Two SFP modules, one above the other, are plugged in and changed while the unit runs, and this metal shell guides, latches and shields them (mm; from the middle of its mouth and the board's top). INF-8074 asks for 14 by 8.95 by 48.8 per module with a latch for its post; the connector behind, 11.2 wide, starts 38.4 back, has its ports centred at heights 5.55 and 21.0 and reaches down to the board. The board, 1.6 thick, has 1.05 holes at 7.125 left (11.6, 21.6, 31.6, 34.4, 39.1, 41.6, 44.1 back), 7.125 right (16.6, 26.6, 34.4, 36.6, 39.1, 44.1, 46.6 back) and 3 either side at 53.875 back, and is already soldered; a steel wall 0.8 to 1.8 back, open 15.2 wide from 0.2 below the board's top up to 26.4, must touch the shell all round but below, for 4,000 units yearly.

Nickel silver sheet of 0.25 mm is springy, and the shell is a bought part in a standard form. The floor's top lies 0.675 mm above the shell's lower edge. Filled down to that edge, the floor couldn't be bent from the sheet, and nor could solid metal in the 4.95 mm between the modules' ends and the back wall. So the floor is 0.25 mm thick and open below, and 0.25 mm walls run on to the back. Tabs bent in from both side walls 48.8 mm back stop the modules; they reach in 1.2 mm, which leaves 0.2 mm to the connector. The floor and the piece between the ports are bent separately and fixed between the side walls; the model shows all as one.

The board is already soldered, so the shell is pressed in. Its sixteen pins are 1.09 mm wide for holes of 1.05 mm, and an eye in each lets it spring together. Shoulders stop the shell 0.4 mm above the board. The last 1 mm of each pin, below its eye, is solid and couldn't enter the hole at that width. So the pins are widest only at the eye's middle, and narrow to 0.95 mm at its ends (0.98 mm from corner to corner) and 0.6 mm at the tip. Each pin lies in its own wall. Set like the side pins, the two rear ones would stand across the back wall and hang on it by only 0.25 by 0.25 mm; turned 90°, they hang on it by 1.45 by 0.25 mm.

The lower port is turned over, so both latch tabs face the 6 mm space between the ports and can bend into it. Each tab is 4.9 mm wide, freed by two 12 mm slits, with a square eye that catches the module's post.

The floor and the sheets between the ports are open from 38.4 mm back, so the connector can reach the board. Three fingers on top and six on each side touch the steel wall. Solid blocks couldn't give, so the fingers are strips of the 0.25 mm sheet, joined to it only at their rear ends and bent outward to press on the wall. Their tips turn back in by 0.35 mm so that they don't catch on it. The model shows them pressed; free, they stand 0.2 mm further out and their tips 0.25 mm, which still lets the tips into the opening. Four arrow-shaped openings in the front point to the two ports.

The model, in CadQuery:

```python
"""SFP cage. x and y start at the middle of its mouth, but z = 0 lies 7.6 mm below the board's top."""

import math
import cadquery as cq

T = 1.0
GRIP = 0.04  # how much wider the springy pins are than their holes; they really give several times as much
STANDOFF = 6
BOARD_T = 1.6
BOARD_TOP = STANDOFF + BOARD_T
FOOT = 8
PROUD = 0.8
SHIELD = 0.25
LEG = 3  # length of the shield legs
SFP, SFP_DEEP, SFP_Z = (14, 8.95), 48.8, (13.15, 28.6)  # SFP cage (INF-8074)
SFP_NOSE = 11.2
SFP_NOSE_Y = 38.4
SFP_LEGS = (11.6, 21.6, 31.6, 34.4, 39.1, 41.6, 44.1), (16.6, 26.6, 34.4, 36.6, 39.1, 44.1, 46.6)  # left and right wall
SFP_LEG_HOLE = 1.05
PIN_NECK, PIN_TIP = 0.95, 0.6  # widths at the eye's ends and at the tip, to enter the hole
STOP = (1.2, 5)  # length and height of the tabs that stop the modules

W, TOP, DEEP = 14.5, 33.325, 54
WINDOW = (15.2, 34)  # width and top of its opening
FINGERS = (-4, 0, 4)
FINGER_W, FINGER_SLOT = 1.4, (0.4, 6)  # the slot frees a finger but for its rear end
FINGER_CREST, FINGER_TURN = (PROUD + 0.5, PROUD + T - 0.1), 0.35  # where it touches the wall; how far its tip turns in
# x, y and turn: each leg lies in its own wall
LEGS = [(side * (W - SHIELD) / 2, y, 90) for side, ys in zip((-1, 1), SFP_LEGS) for y in ys]
LEGS += [(x, DEEP - SHIELD / 2, 0) for x in (-3, 3)]


def bars(places, w, h, deep, start=0):
    """Boxes centred on the x and z of their places, from start to deep along y."""
    return (
        cq.Workplane("XY")
        .pushPoints([(x, start, z) for x, z in places])
        .box(w, deep - start, h, centered=(True, False, True))
    )


def finger(rise):
    """A strip of the sheet, with z = 0 on the sheet's outer face; the wall presses its crest down to rise."""
    (front, rear), root = FINGER_CREST, FINGER_SLOT[1]
    # mitres at the bends keep the strip as thick as the sheet
    turn = SHIELD * math.tan(math.atan2(FINGER_TURN, front - PROUD) / 2)
    lift = SHIELD * math.tan(math.atan2(rise, root - rear) / 2)
    outer = [(PROUD, rise - FINGER_TURN), (front, rise), (rear, rise), (root, 0), (root + 0.5, 0)]
    inner = [
        (root + 0.5, -SHIELD), (root - lift, -SHIELD), (rear - lift, rise - SHIELD),
        (front + turn, rise - SHIELD), (PROUD + turn, rise - FINGER_TURN - SHIELD),
    ]
    return cq.Workplane("YZ").polyline(outer + inner).close().extrude(FINGER_W / 2, both=True)


SFP_PORTS = [(SFP_Z[0], -1), (SFP_Z[1], 1)]  # the latches face each other
SFP_MIDDLE, SFP_WEB = sum(SFP_Z) / 2, SFP_Z[1] - SFP_Z[0] - SFP[1] - 2 * SHIELD

floor = -(SFP[1] + SHIELD) / 2

# it stands clear of the window's sill and of the board's tracks
cage = cq.Workplane("XY", origin=(0, 0, FOOT)).box(W, DEEP, TOP - FOOT, centered=(True, False, False))
cage = cage.cut(bars([(0, z) for z in SFP_Z], *SFP, DEEP - SHIELD))
# below the floor only the walls reach down to the legs
cage = cage.cut(bars([(0, FOOT)], SFP[0], 2 * (SFP_Z[0] + floor - SHIELD / 2 - FOOT), DEEP - SHIELD))

# tabs bent in from the side walls stop the modules, and leave openings behind them
length, height = STOP
stops = [(side, z) for side in (-1, 1) for z in SFP_Z]
cage = cage.union(
    bars([(side * (SFP[0] - length) / 2, z) for side, z in stops], length, height, SFP_DEEP + SHIELD, SFP_DEEP)
)
cage = cage.cut(
    bars(
        [(side * (W - SHIELD) / 2, z) for side, z in stops],
        SHIELD, height, SFP_DEEP + 2 * SHIELD + length, SFP_DEEP + SHIELD,
    )
)
cage = cage.cut(bars([(0, SFP_MIDDLE)], SFP[0], SFP_WEB, DEEP - SHIELD, SHIELD))
cage = cage.cut(bars([(0, FOOT)], SFP_NOSE, 2 * (SFP_Z[1] + 1 - FOOT), DEEP - SHIELD, SFP_NOSE_Y))  # open under the connector

# latch tab, with its eye
for z, up in SFP_PORTS:
    cage = cage.cut(bars([(x, z + up * floor) for x in (-2.7, 2.7)], 0.5, 2, 12))
    cage = cage.cut(bars([(0, z + up * (floor - 0.7))], 5, 1, SHIELD))
    cage = cage.cut(bars([(0, z + up * floor)], 2.9, 1, 5.2, 2.3))

# arrow openings
half = math.sqrt(2.7**2 - (2.1 / 2) ** 2) / 2
for x, point in ((-4.8, -1), (-1.9, 1), (1.9, -1), (4.8, 1)):
    arrow = (
        cq.Workplane("XZ", origin=(x, 0, SFP_MIDDLE))
        .polyline([(-2.1 / 2, -point * half), (2.1 / 2, -point * half), (0, point * half)])
        .close()
        .extrude(-SHIELD)
    )
    cage = cage.cut(arrow)

# legs: shoulders on their own pads, then a pin that is widest at the middle of its eye
eye = BOARD_T + 0.4
edge = [
    ((SFP_LEG_HOLE + 0.4) / 2, FOOT),
    ((SFP_LEG_HOLE + 0.4) / 2, BOARD_TOP),
    (PIN_NECK / 2, BOARD_TOP),
    ((SFP_LEG_HOLE + GRIP) / 2, BOARD_TOP - eye / 2),
    (PIN_NECK / 2, BOARD_TOP - eye),
    (PIN_TIP / 2, BOARD_TOP - LEG),
]
leg = cq.Workplane("XZ").polyline(edge + [(-x, z) for x, z in edge[::-1]]).close().extrude(SHIELD / 2, both=True)
# the eye lets a pressed-in pin spring together
leg = leg.cut(
    cq.Workplane("XY", origin=(0, 0, BOARD_TOP - eye)).box(SFP_LEG_HOLE / 2, SHIELD, eye, centered=(True, True, False))
)
for x, y, turn in LEGS:
    cage = cage.union(leg.rotate((0, 0, 0), (0, 0, 1), turn).translate((x, y, 0)))

# fingers on top and at the sides, drawn as the window's edges press them in
slot = cq.Workplane("XY", origin=(0, FINGER_SLOT[0], -SHIELD)).box(
    FINGER_W + 2 * SHIELD, FINGER_SLOT[1] - FINGER_SLOT[0], SHIELD, centered=(True, False, False)
)
springs = [(x, TOP, 0, WINDOW[1] - TOP) for x in FINGERS]
springs += [
    (side * W / 2, SFP_MIDDLE + 4 * i, side * 90, (WINDOW[0] - W) / 2)
    for side in (-1, 1) for i in (-2.5, -1.5, -0.5, 0.5, 1.5, 2.5)
]
for x, z, turn, rise in springs:
    cage = cage.cut(slot.rotate((0, 0, 0), (0, 1, 0), turn).translate((x, 0, z)))
    cage = cage.union(finger(rise).rotate((0, 0, 0), (0, 1, 0), turn).translate((x, 0, z)))

result = cage
```
